- Closes the outer end of a camera arm's hub, over a motor's circuit board and a bundle of leads. 20,000 a year.
- Datum: the hub's end face, outward positive. The hub is 39.6 mm outside with a 35 mm bore.
- The board's outer face lies at -2.2 mm. It rests on two posts tapped M2, 12.7 mm either side of the axis. Nothing yet holds the board down.
- A hollow shaft ends at -1.2 mm. Leads up to 1.6 mm thick bend across the hub and into it, and want at least 4 mm of height over the shaft.
- A trim disc, 29.6 mm across and 1 mm thick, will be glued on outside and must end flush.
- It is the arm's outermost point and takes knocks. It must match the painted metal arm. Stay within 5 mm outward.

A380, die-cast and painted, matches the arm and takes knocks. It is cast to size with no machining.

The two M2 threads under the board can hold both parts. Two 5 mm posts reach down to the board at -2.2 mm, and screws through them clamp cap and board together. The cap's rim stays 0.25 mm off the hub, so the clamping force goes into the board and not the rim. A 0.9 mm spigot with 0.15 mm of radial play centres it.

The floor is 1.4 mm thick, with its inner face at +1.7 mm. That alone gives the leads only 2.9 mm over the shaft. A 16 mm opening in the middle lets them rise to the trim disc's back at +3.1 mm, which makes 4.3 mm. The disc covers the opening and the sunk screw heads.

The outside is 39.4 mm in diameter with a 3 mm chamfer, and ends at +4.1 mm.

CAD program (FreeCAD, mm):

```python
"""Hub cap. z points outward; the hub's end face, the brief's datum, lies at z = HUB_L = 16.5."""

import FreeCAD as App
import Part
from FreeCAD import Vector

THIN_BOARD = 1.0
HUB_L = 16.5
HUB_R = 19.8
CAP_R, CAP_GAP, CAP_TOP, CAP_CHAMFER, CAP_FACE_R, DISC_D, DISC_T = HUB_R - 0.1, 0.25, 20.6, 3, 16.6, 29.6, 1
CAP_FLOOR, CAP_SEAT, HUB_BORE_R = 18.2, 17.8, 17.5
DEEP = {"stack": 4, "floor": 1, "lift": 2}  # the motor in this hub
STACK_GAP = 3.2
COIL_H = 1.2
WEB_T = 1.5
DRIVER_SCREW_R = 12.7
CORED_D = 2.6
UP = Vector(0, 0, 1)


def pair(x, y):
    return [Vector(-x, y, 0), Vector(x, y, 0)]


def stack_at(motor):
    return motor["floor"] + STACK_GAP


def web_at(motor):
    return stack_at(motor) + motor["stack"] + COIL_H + 0.4


def web_back(motor):
    return web_at(motor) + WEB_T


def driver_at(motor):
    return web_back(motor) + motor["lift"]


DRIVER_POINTS = pair(DRIVER_SCREW_R, 0)


def turned(points, seat=Vector(0, 0, 0)):
    """Revolves an outline of (radius, height) about the seat's z."""
    outline = Part.makePolygon([seat + Vector(r, 0, z) for r, z in points + points[:1]])
    return Part.makeSolid(Part.Face(outline).revolve(seat, UP, 360))


low, floor, spigot, board = HUB_L + CAP_GAP, CAP_TOP - DISC_T, HUB_BORE_R - 0.15, driver_at(DEEP) + THIN_BOARD
cap = turned([(8, CAP_FLOOR), (spigot - 1.4, CAP_FLOOR), (spigot - 1.2, low - 0.9), (spigot - 0.1, low - 0.9), (spigot, low), (CAP_R, low), (CAP_R - 0.05, CAP_TOP - CAP_CHAMFER),
              (CAP_FACE_R, CAP_TOP), (DISC_D / 2 + 0.3, CAP_TOP), (DISC_D / 2 + 0.2, floor), (8.1, floor)])
for seat in DRIVER_POINTS:  # two screws under the disc clamp cap and board
    cap = cap.fuse(turned([(0, board), (2.5, board), (3.4, CAP_FLOOR), (0, CAP_FLOOR)], seat)).removeSplitter()
    cap = cap.cut(turned([(0, board), (CORED_D / 2, board), (CORED_D / 2 + 0.2, CAP_SEAT), (2.15, CAP_SEAT), (2.23, floor), (0, floor)], seat))

result = cap.removeSplitter()
Part.show(result)
```
